Top of a portable fibre splicer, used outdoors, 2,000 a year. Datum: body centre, top edge of the case panels; fibre along y at x 0, z 10.

- Panels: 116 × 120 outside, 1.2 thick. M3 screws at z −8 (x faces, y ±22) and z −3 (y faces, x ±10.5); the latter hold strap lugs, 30 N upwards each.
- Optical unit below, top face z −2: M3 screws from above at (−31.5, ±16.5) and (31.5, ±13). Its height must not creep. It works through the deck within x ±11, y ±13.5.
- Feed stages, 18 wide, move between y ±24 and ±47.
- Oven: foot at z 4, x −53 to −30, 114 long, 2.2 screws at (−33, ±31). Its front edge has notches 9.4 wide at y ±16.5, back to x −36.2, which leave room round the optical unit's screws.
- Wind cover: pivot axis x 37, z 16.5; cover 95.1 wide there.
- Screen hinges: axis x 68.5, z 3; 2.2 screws at x 62 and 68.5, y ±50.5.
- Seven keys, 6 × 8, at x 49.3. Their board hangs below, top face z 3.1, on 2.2 screws at x 41, y 0 and ±34.
- In the well: two electrode holders, one with a 2 mm peg at (19, −5), a 2.2 screw at (14.9, 5.5) and a 2.4 mm lead at (18.8, 5.5), the other the same turned half round; two plates on 2.2 screws at (±18.5, ±28.5).
- Under the shut cover: magnets 4 × 6 at (16, ±56), a Hall switch 4 × 3 × 1.5 at (−21.5, 55), foam seals 12 × 4 × 3 at y ±56.5 for a cord of up to 3 mm, and a lead hood on 2.2 screws at (28.3, ±8).
- Leads pass to the cover at (29, 0), to the oven at (−44.75, −19) and to the screen at y 45.5.

So many seats at different heights call for a moulding. I use PC-ABS with 2 mm walls, and 2.8 at the rim above the panels. The top face is at z 9.5, just under the fibre, and a well sinks to z 4 so that the mechanism's fittings can stand beside the glass. The same level carries the oven on a step at the back.

A lip fits inside the panels, and pads hang from it behind each panel screw, with 4 mm holes for inserts. A lug's 30 N is shared by two of them.

Plastic under screw load creeps, so the four mounting holes for the optical unit are 4.5 mm, for metal sleeves 10 mm long. The screws then clamp metal on metal and the unit's height stays put.

The cover turns between two hollow lugs with round tops of 5.5 mm radius. Two hollow ears reach forward over the screen's hinges. All holes across the pull are drilled in a jig, so the mould needs no slides for them.

Some spots are thicker: the lugs' inner walls are 6 mm, to hold the inserts for the cover's pivots, and the rim is about 5.5 where a pad joins it. Expect sink marks there.

CAD program (CadQuery, mm):

```python
"""Deck. Here z is counted from the ground: the brief's z 0 is SKIRT_Z, 102."""

from math import radians, tan
import cadquery as cq

HALF_X, HALF_Y, CORNER = 58, 60, 4
WALL, DRAFT, SHEET, PLAY = 2, 1, 1.2, 0.2
IN_X, IN_Y = HALF_X - SHEET, HALF_Y - SHEET
SKIRT_Z = 102
WELL_Z = 106
DECK_Z = 111.5
PAD = 4.4
HIGH_Z, HIGH_SCREW_Y = 94, 22
LUG_Z = 99
LUG_SCREW_X = 10.5
PILOT = 1.75
M3_CLEAR = 3.4
INSERT_D = 4
BOSS = 5
COVER_MAGNET = 4
COVER_MAGNET_H = 6
COVER_MAGNETS = [(16, y) for y in (-56, 56)]
SENSOR, SENSOR_SIZE, SENSOR_Z = (-21.5, 55), (4, 3, 1.5), 108.5  # Hall switch under the cover's free edge; a magnet in the cover gives it 45 mT shut, 8 mT with the edge 4 up
FIBRE_Z = 112
CORD_D = 3
WELL = [(25.5, 40), (19, 51), (-19, 51), (-25.5, 40)]
STEP_X = -29.5
SEAL_Y = 56.5
SEAL = (12, 4, 3)
SEAL_Z = 109.2
INLET_Z = 113.5
FIX = (14.9, 5.5)
LEAD_HOLE = (18.8, 5.5)
PEG = (19, -5)
PLATE_SCREWS = [(x, 28.5) for x in (-18.5, 18.5)]
HOOD_X = 28.3
HOOD_SCREW_Y = 8
MOUNTS, MOUNT_SEAT, SLEEVE_D = [(x, s * y) for x, y in ((-31.5, 16.5), (31.5, 13)) for s in (-1, 1)], 110, 4.5
UNIT_HALF = 20
UNIT_TOP = 100
NECK = 3.5
FRAME_Y = (UNIT_HALF, 24, 47, 51.5)
STAGE_HALF = 9
PIVOT_X = 37
PIVOT_Z = 118.5
LUG_R = 5.5
LUG_Y = 48
LUG_WALL = 6
KEY_X = 49.3
KEYS_Y = (-43, -25.6, -12.8, 0, 12.8, 25.6, 43)
KEY = (6, 8)
OVERLAY = (13, 110, 0.3)
KEY_BOARD = (15.4, 100, 1.6)
KEY_BOARD_Z = 103.5
KEY_SCREWS = [(41, y) for y in (-34, 0, 34)]
TROUGH_X = -44.75
OVEN_SCREWS, OVEN_LEAD = [(-33, y) for y in (-31, 31)], (TROUGH_X, -19)
HINGE_X = 68.5
HINGE_Z = 105
EAR_Y = 41
NECK_R = 6.5
EAR_SCREWS_X = (62, HINGE_X)
SHAFT_D = 4
LEAF_T = 1.5
EAR_MIDDLE, EAR_LEAD_Y = (EAR_Y + HALF_Y) / 2, 45.5
SIDES = (1, -1)


def outline(points, r, grow=0):
    wire = cq.Wire.makePolygon([cq.Vector(x, y, 0) for x, y in points], close=True)
    if grow:
        wire = wire.offset2D(grow, "intersection")[0]
    return cq.Sketch().face(wire).reset().vertices().fillet(r)


def centred(points, length, width, r=0):
    sketch = cq.Sketch().push(points).rect(length, width).reset()
    return sketch.vertices().fillet(r).reset() if r else sketch


def rect(x0, x1, y0, y1, r=0):
    return centred([((x0 + x1) / 2, (y0 + y1) / 2)], x1 - x0, y1 - y0, r)


def circles(points, d):
    return cq.Sketch().push(points).circle(d / 2).reset()


def pad(sketch, z0, z1, draft=0):
    """Extrudes a plan sketch from z0 to z1, narrowing by the draft."""
    body = cq.Workplane("XY").placeSketch(sketch).extrude(abs(z1 - z0), taper=draft)
    return (body if z1 > z0 else body.mirror("XY")).translate((0, 0, z0))


def across(points, y0, y1):
    """Extrudes a polygon drawn in x and z from y0 to y1."""
    return cq.Workplane("XZ", origin=(0, y0, 0)).polyline(points).close().extrude(y0 - y1)


def arch(x, z, r, foot, y0, y1):
    """A round top on drafted flanks, drawn in x and z, from y0 to y1."""
    spread = r + (z - foot) * tan(radians(DRAFT))
    return (
        cq.Workplane("XZ", origin=(0, y0, 0))
        .moveTo(x - spread, foot)
        .lineTo(x + spread, foot)
        .lineTo(x + r, z)
        .threePointArc((x, z + r), (x - r, z))
        .close()
        .extrude(y0 - y1)
    )


def turned_about(points):
    """The points, and their like at the other end of the machine."""
    return points + [(-x, -y) for x, y in points]


# holes: (mouth, direction, diameter, depth)
DECK_HOLES = [((s * IN_X, t * HIGH_SCREW_Y, HIGH_Z), (-s, 0, 0), INSERT_D, PAD + 1) for s in SIDES for t in SIDES]
DECK_HOLES += [((t * LUG_SCREW_X, s * IN_Y, LUG_Z), (0, -s, 0), INSERT_D, PAD + 1) for s in SIDES for t in SIDES]
DECK_HOLES += [((PIVOT_X, s * HALF_Y, PIVOT_Z), (0, -s, 0), 7, 4) for s in SIDES]
DECK_HOLES += [((PIVOT_X, s * (LUG_Y + LUG_WALL + 0.5), PIVOT_Z), (0, -s, 0), 5, LUG_WALL + 1) for s in SIDES]
DECK_HOLES += [((x, y, MOUNT_SEAT), (0, 0, -1), SLEEVE_D, MOUNT_SEAT - UNIT_TOP + 2) for x, y in MOUNTS]

under, floor, lip, well = DECK_Z - WALL, WELL_Z - WALL, SKIRT_Z - 3, turned_about(WELL)
middle = [(0, 0)]

deck = pad(centred(middle, 2 * HALF_X, 2 * HALF_Y, CORNER), SKIRT_Z, DECK_Z, DRAFT)
deck = deck.union(pad(centred(middle, 2 * IN_X, 2 * IN_Y, CORNER - SHEET), SKIRT_Z, lip))

# ears for the display's hinges
ear = (
    pad(rect(HALF_X - CORNER - 1, HINGE_X + NECK_R + 0.1, EAR_Y, HALF_Y), SKIRT_Z, DECK_Z, DRAFT)
    .edges("|Y").edges(">Z").edges(">X")
    .fillet(NECK_R)
)
room = (
    pad(rect(HALF_X + 1, HINGE_X + NECK_R - WALL, EAR_Y + WALL, HALF_Y - WALL), SKIRT_Z, under, DRAFT)
    .edges("|Y").edges(">Z").edges(">X")
    .fillet(NECK_R - WALL)
)
deck = deck.union(ear).union(ear.mirror("XZ")).cut(room).cut(room.mirror("XZ"))
shafts = centred([(HINGE_X, s * (EAR_Y + 1)) for s in SIDES], SHAFT_D + 0.6, 4)
deck = deck.cut(pad(shafts, SKIRT_Z, HINGE_Z + SHAFT_D / 2 + PLAY, DRAFT))

# the step that the oven stands on, between sloping cheeks
deck = (
    deck.cut(pad(centred(middle, 2 * IN_X - 3, 2 * IN_Y - 3, 1.5), lip, floor, DRAFT))
    .cut(pad(rect(STEP_X + WALL, IN_X - 1.6, 1.6 - IN_Y, IN_Y - 1.6, 1.4), floor, under, DRAFT))
    .cut(pad(rect(-HALF_X - 1, STEP_X, -57.3, 57.3), DECK_Z, WELL_Z, DRAFT))
    .cut(across([(-HALF_X - 1, WELL_Z), (-42, WELL_Z), (-36.5, DECK_Z), (-HALF_X - 1, DECK_Z)], -HALF_Y, HALF_Y))
)

# well and rim
deck = (
    deck.union(pad(outline(well, 3, WALL + 0.1), under, floor, DRAFT))
    .union(pad(outline(well, 3, 1.5), DECK_Z, DECK_Z + 1.5))
    .cut(pad(outline(well, 2), DECK_Z + 1.5, WELL_Z, DRAFT))
    .union(pad(rect(-19, -11.2, -52, -41, 0.8), WELL_Z, DECK_Z, DRAFT))
    .cut(pad(rect(-17, -13.2, -50, -43), floor, under, DRAFT))
    .cut(pad(centred(middle, 22, 18, 2), WELL_Z, floor))
    .cut(pad(centred(middle, 2 * NECK + 1.2, 27, 0.5), WELL_Z, floor))  # the narrow ends stop the optical unit's moving parts if they are pushed sideways
)
frames = [(0, s * (FRAME_Y[1] + FRAME_Y[2]) / 2) for s in SIDES]
deck = deck.cut(pad(centred(frames, 2 * STAGE_HALF + 1, FRAME_Y[2] - FRAME_Y[1] + 2, 1), WELL_Z, floor))

# fibre inlets
deck = (
    deck.cut(pad(centred([(0, s * 52) for s in SIDES], 10, 4), DECK_Z, DECK_Z + 1.5))
    .cut(pad(centred([(27, 0)], 4, 22), DECK_Z, DECK_Z + 1.5))
    .union(pad(centred([(0, s * 55.2) for s in SIDES], 15, 5), under, SEAL_Z - 1.6))
    .cut(pad(centred([(0, s * SEAL_Y) for s in SIDES], SEAL[0] + 0.4, SEAL[1] + 0.4), DECK_Z, SEAL_Z))
    .cut(pad(centred([(0, s * 55.5) for s in SIDES], CORD_D + 1, 11), DECK_Z, FIBRE_Z - CORD_D / 2 - PLAY))
    .union(pad(centred([(t * 8, s * 57.3) for s in SIDES for t in SIDES], 3, 5), DECK_Z, INLET_Z, 25))  # the shut cover rests on these
)

# a sill that closes the gap under the cover's front
deck = deck.union(across([(38.8, DECK_Z), (41.2, 112.8), (42.3, 112.8), (42.4, DECK_Z)], -LUG_Y - 0.5, LUG_Y + 0.5))

# lugs for the cover's pivots
lug = arch(PIVOT_X, PIVOT_Z, LUG_R, DECK_Z, LUG_Y - 1, HALF_Y).intersect(
    pad(rect(PIVOT_X - 9, PIVOT_X + 9, LUG_Y - 0.1, HALF_Y - 0.17), DECK_Z, PIVOT_Z + LUG_R + 1, DRAFT)
)
room = arch(PIVOT_X, PIVOT_Z, LUG_R - 1.7, under, LUG_Y, HALF_Y).intersect(
    pad(rect(PIVOT_X - 9, PIVOT_X + 9, LUG_Y + LUG_WALL - 0.2, IN_Y - 1.8), under, PIVOT_Z + LUG_R, DRAFT)
)
deck = deck.union(lug).union(lug.mirror("XZ")).cut(room).cut(room.mirror("XZ"))

# tabs and bosses underneath
for s in SIDES:
    high = [(s * (IN_X - PAD / 2 + 0.1), t * HIGH_SCREW_Y) for t in SIDES]
    low = [(t * LUG_SCREW_X, s * (IN_Y - PAD / 2 + 0.1)) for t in SIDES]
    deck = deck.union(pad(centred(high, PAD, 8), under if s > 0 else floor, HIGH_Z - 4, 0.6))
    deck = deck.union(pad(centred(low, 8, PAD), under, LUG_Z - 4, 0.6))
deck = deck.union(pad(centred(COVER_MAGNETS, 7, 7.5), under, DECK_Z - COVER_MAGNET_H - 1, DRAFT))

plate, fix = turned_about(PLATE_SCREWS), turned_about([FIX])
hood, ears = [(HOOD_X, s * HOOD_SCREW_Y) for s in SIDES], [(x, s * EAR_MIDDLE) for s in SIDES for x in EAR_SCREWS_X]
for points, top, foot in (
    (plate + OVEN_SCREWS + fix, floor, 99.6),
    (hood, under, floor),
    (KEY_SCREWS, under, KEY_BOARD_Z + KEY_BOARD[2]),
    (ears, under, HINGE_Z + LEAF_T / 2),
):
    deck = deck.union(pad(circles(points, BOSS), top, foot, DRAFT))
for x, half in zip(EAR_SCREWS_X, (2, 0.8)):
    ribs = centred([((HALF_X + x) / 2, s * EAR_MIDDLE) for s in SIDES], x - HALF_X, 2 * half)
    deck = deck.union(pad(ribs, under, HINGE_Z + LEAF_T / 2, DRAFT))

for x, y in MOUNTS:
    if x > 0:
        deck = deck.union(pad(rect(26.5, x, y - 3, y + 3), under, floor, DRAFT))
    deck = deck.union(pad(circles([(x, y)], 7.8), under if x > 0 else floor, UNIT_TOP, DRAFT))
    if x < 0:
        deck = deck.union(pad(circles([(x, y)], 8.6), WELL_Z, DECK_Z, DRAFT))
    deck = (
        deck.cut(pad(circles([(x, y)], 6.2), DECK_Z, MOUNT_SEAT))
        .cut(pad(circles([(x, y)], M3_CLEAR), UNIT_TOP, SKIRT_Z))
        .cut(pad(circles([(x, y)], M3_CLEAR + 0.25), DECK_Z, SKIRT_Z, 0.6))
    )

deck = (
    deck.cut(pad(circles(plate + OVEN_SCREWS + fix, PILOT + 0.05), WELL_Z, 100.4, 0.6))
    .cut(pad(circles(hood, PILOT + 0.05), DECK_Z, floor + 1, 0.6))
    .cut(pad(circles(KEY_SCREWS + ears, PILOT + 0.1), SKIRT_Z, DECK_Z - 1.1, 0.6))
    .cut(pad(circles(COVER_MAGNETS, COVER_MAGNET + 0.3), DECK_Z, DECK_Z - COVER_MAGNET_H, 0.6))
    .cut(pad(centred([SENSOR], SENSOR_SIZE[0] + PLAY, SENSOR_SIZE[1] + PLAY), under, SENSOR_Z + SENSOR_SIZE[2]))
)

# keypad, and ways for the leads
deck = (
    deck.cut(pad(centred([(KEY_X, 0)], OVERLAY[0] + PLAY, OVERLAY[1] + PLAY, 1.5), DECK_Z, DECK_Z - OVERLAY[2]))
    .cut(pad(centred([(KEY_X, y) for y in KEYS_Y], KEY[0] + 0.6, KEY[1] + 0.6, 1.3), DECK_Z, under))
    .cut(pad(centred([(29, 0)], 2.6, 7, 0.5), DECK_Z, under))
    .cut(pad(circles(turned_about([LEAD_HOLE]), 2.6), WELL_Z, floor))
    .cut(pad(circles(turned_about([PEG]), 2.15), WELL_Z, floor))
    .cut(pad(circles([OVEN_LEAD], 5), WELL_Z, floor))
    .cut(pad(centred([(HALF_X - 1, EAR_LEAD_Y)], 6, 4), lip, under - 0.8, DRAFT))
)

for mouth, way, d, depth in DECK_HOLES:
    deck = deck.cut(cq.Workplane(cq.Plane(origin=mouth, normal=way)).circle(d / 2).extrude(depth))

result = deck
```
